This is the left wing's main piece on a folding robot aircraft. It swings 90 degrees back on one servo and carries another, which tilts a fan pod.

Measure from the fold servo's upright axis at the plane under its ears: x outboard, y to the tail, z up.
- Fold servo: 4.8 mm spline, 21 teeth, up to z 15. Its collar ends at z 10.8, and a fixed block starts at z 15.7. The standard cap, 13 x 4.4 mm with two 1.7 mm screws, closes from the front.
- Fixed stop post: x 11.5 to 14.5, rear face at y 0, top at z 8. The spread wing rests on it.
- Tilt servo: axis along x at y 0, z 5.5; ears at x 37.5; case 22.8 x 12.2 mm, 16 deep inboard, long end up. The lead leaves below, 12 mm inboard of the ears.
- Front guard: 1.7 mm screws at x 35.3, y -16.5, on faces at z -7 and 19; one more at x 30.6, y -11.4, z 6.
- Load: 1.3 N at x 85.5, up or forward.
- Yearly need: 30.

Only 4.9 mm is free between the servo collar and the fixed block, so the arm that grips the spline is 4.4 mm thick. Upward thrust bends it with 1.3 x 85.5 = 111 N mm. Beside the half bore 3.7 x 4.4 mm is left, which gives about 9 MPa.

Forward thrust would use up the fold servo's strength, so a 3 mm web under the arm meets the stop post at y 0. About 13 mm from the axis it presses with 8.5 N. The same web braces the arm against the cradle.

The cradle has a 2.5 mm back, a 3 mm front wall and 4.8 mm posts for both ears. It is open to the rear, where the tilt servo goes in, and a window below lets its lead out. Three lugs in front take the guard.

PETG holds the spline clamp without the creep of PLA. I print it on its rear face so that the arm bends along the layers, then broach the seat.

The model, in CadQuery:

```python
"""Left wing carrier."""

import cadquery as cq

X, Y, Z = cq.Vector(1, 0, 0), cq.Vector(0, 1, 0), cq.Vector(0, 0, 1)
POCKET = 0.2  # round a servo case
SCREW_D, SMALL = 2, 1.7  # thread-forming screws, which lock themselves; each enters two diameters or more
PILOT_D = {SCREW_D: 1.65, SMALL: 1.45}
LEAD_IN = 0.3
EYE_R = 3
PILOT_EXTRA = 0.8  # past a screw's tip
SERVO_L, SERVO_W = 22.8, 12.2
SERVO_SHORT = 6.1
SERVO_LONG = SERVO_L - SERVO_SHORT
SERVO_DOWN = 16
EAR_T = 2.5
EAR_HOLE = 2.5
SPLINE_D = 4.8
SPLINE_TEETH = 21
TOOTH_DEPTH = 0.25
LEAD_DOWN = 12
LEAD_WINDOW = 5
SHORT_EAR_SHIFT = 0.2  # that ear's small screw stands outward in its hole, which leaves a wall to the groove
HALF_SERVO = SERVO_W / 2
POST_T = 4.8
SHORT_POST = (SERVO_SHORT + POCKET, SERVO_SHORT + POCKET + POST_T)
LONG_POST = (SERVO_LONG + POCKET, SERVO_LONG + POCKET + POST_T)
CLAMP = (11, 15.4)  # where a link lies along the output
CAP_L, CAP_H, CAP_GAP, CAP_SCREW_AT = 13, 5.4, 0.2, 4.1
RIDGES = 6  # those within 45 degrees of the crown, so that the halves close straight
WING = cq.Vector(37.5, 48, 57.5)
TILT = cq.Vector(75, WING.y, 63)
WING_STOP_X = (11.5, 14.5)
WING_STOP_Z = (3, 8)
WING_TOP, WING_BOTTOM = 25.5, -9.5
CRADLE_BACK_T, CRADLE_FRONT, CRADLE_GUSSET_H = 2.5, -9.3, 10
GUARD_X = (0.5, 32.5)
GUARD_T = 1.9
GUARD_PIN, GUARD_EAR_T, GUARD_EAR_TOP, GUARD_LUG_H = (35.3, -16.5), 2.5, 21.5, 6
GUARD_SIDE_SCREW = (-11.4, 6)
GUARD_SIDE_LUG = (5.5, 4)


def half(size):
    return -size, size


def shifted(span, by):
    return span[0] + by, span[1] + by


def block(x, y, z):
    """A box between three pairs of faces."""
    size = [span[1] - span[0] for span in (x, y, z)]
    return cq.Workplane("XY").box(*size, centered=False).translate((x[0], y[0], z[0]))


def lead_in(mouth, out, diameter):
    return cq.Workplane(obj=cq.Solid.makeCone(diameter / 2 + LEAD_IN, diameter / 2, LEAD_IN, cq.Vector(mouth), out * -1))


def pilot_hole(mouth, out, d, length, grip):
    """The pilot for a screw of which `grip` passes freely before the mouth, with its lead-in."""
    hole = cq.Solid.makeCylinder(PILOT_D[d] / 2, length - grip + PILOT_EXTRA, cq.Vector(mouth), out * -1)
    return cq.Workplane(obj=hole).union(lead_in(mouth, out, PILOT_D[d]))


tilt = TILT - WING
back = (tilt.x - SERVO_DOWN - CRADLE_BACK_T, tilt.x - SERVO_DOWN)
depth, low = (CRADLE_FRONT, HALF_SERVO), tilt.z - SHORT_POST[1]

carrier = block((-CAP_L / 2, back[0]), (-CAP_H, HALF_SERVO), CLAMP)
gusset = (
    cq.Workplane("XZ")
    .polyline([(WING_STOP_X[0], WING_STOP_Z[0]), (WING_STOP_X[0], CLAMP[0]), (back[0], CLAMP[0]), (back[0], CLAMP[0] - CRADLE_GUSSET_H)])
    .close()
    .extrude(-EYE_R)
)
carrier = (
    carrier.union(gusset)
    .union(block((back[0], tilt.x), depth, (low, WING_TOP)))
    .union(block((back[1], tilt.x), half(HALF_SERVO), shifted(LONG_POST, tilt.z)))
)

# Room for an MG90S case under its ears, with a lead-in
mouth = cq.Plane(origin=(tilt.x, 0, tilt.z + (SERVO_LONG - SERVO_SHORT) / 2), xDir=(0, 0, -1), normal=(-1, 0, 0))
room = cq.Workplane(mouth).rect(SERVO_L + 2 * POCKET, SERVO_W + 2 * POCKET).extrude(SERVO_DOWN)
rim = cq.Workplane(mouth).rect(SERVO_L + 2 * (POCKET + LEAD_IN), SERVO_W + 2 * (POCKET + LEAD_IN)).extrude(LEAD_IN, taper=45)
window = block(shifted(half(LEAD_WINDOW / 2), tilt.x - LEAD_DOWN), (-LEAD_WINDOW / 2, HALF_SERVO), (low, tilt.z))
carrier = carrier.cut(room).cut(rim).cut(window)

for z in ((WING_BOTTOM + GUARD_EAR_T, WING_BOTTOM + GUARD_EAR_T + GUARD_LUG_H), (GUARD_EAR_TOP - GUARD_EAR_T - GUARD_LUG_H, GUARD_EAR_TOP - GUARD_EAR_T)):
    carrier = carrier.union(block((GUARD_X[1] + POCKET, tilt.x), (GUARD_PIN[1] - EYE_R, CRADLE_FRONT), z))
lug_y, lug_z = (shifted(half(GUARD_SIDE_LUG[1] / 2), middle) for middle in GUARD_SIDE_SCREW)
carrier = carrier.union(block(shifted((-GUARD_SIDE_LUG[0], 0), GUARD_X[1] - GUARD_T), (lug_y[0], CRADLE_FRONT), lug_z))

# Half a ridged bore for the MG90S's 21-tooth spline, with the room for a cap on that side
thick = CLAMP[1] - CLAMP[0]
pitch = 360 / SPLINE_TEETH
cap_room = block(half(CAP_L / 2 + POCKET), (CAP_GAP - 2 * CAP_H, CAP_GAP), CLAMP)
ridges = (
    cq.Workplane("XY", origin=(0, 0, CLAMP[0]))
    .polarArray(SPLINE_D / 2, 90 - pitch * (RIDGES - 1) / 2, pitch, RIDGES, fill=False)
    .polygon(4, 2 * TOOTH_DEPTH)
    .extrude(thick)
)
spline = cq.Workplane("XY", origin=(0, 0, CLAMP[0])).circle(SPLINE_D / 2).extrude(thick).cut(ridges)
carrier = carrier.cut(cap_room).cut(spline).cut(lead_in((0, 0, CLAMP[0]), Z * -1, SPLINE_D))

pilots = [
    # the cap's
    *(pilot_hole((way * CAP_SCREW_AT, CAP_GAP, sum(CLAMP) / 2), Y * -1, SMALL, 10, CAP_H + CAP_GAP) for way in (1, -1)),
    # the long ear's and the short ear's
    pilot_hole((tilt.x, 0, tilt.z + SERVO_LONG + EAR_HOLE), X, SCREW_D, 8, EAR_T),
    pilot_hole((tilt.x, 0, tilt.z - SERVO_SHORT - EAR_HOLE - SHORT_EAR_SHIFT), X, SMALL, 8, EAR_T),
    # the guard's
    pilot_hole((*GUARD_PIN, GUARD_EAR_TOP - GUARD_EAR_T), Z, SMALL, 8, GUARD_EAR_T),
    pilot_hole((*GUARD_PIN, WING_BOTTOM + GUARD_EAR_T), Z * -1, SMALL, 8, GUARD_EAR_T),
    pilot_hole((GUARD_X[1] - GUARD_T, *GUARD_SIDE_SCREW), X, SMALL, 6, GUARD_T),
]
for pilot in pilots:
    carrier = carrier.cut(pilot)

result = carrier
```
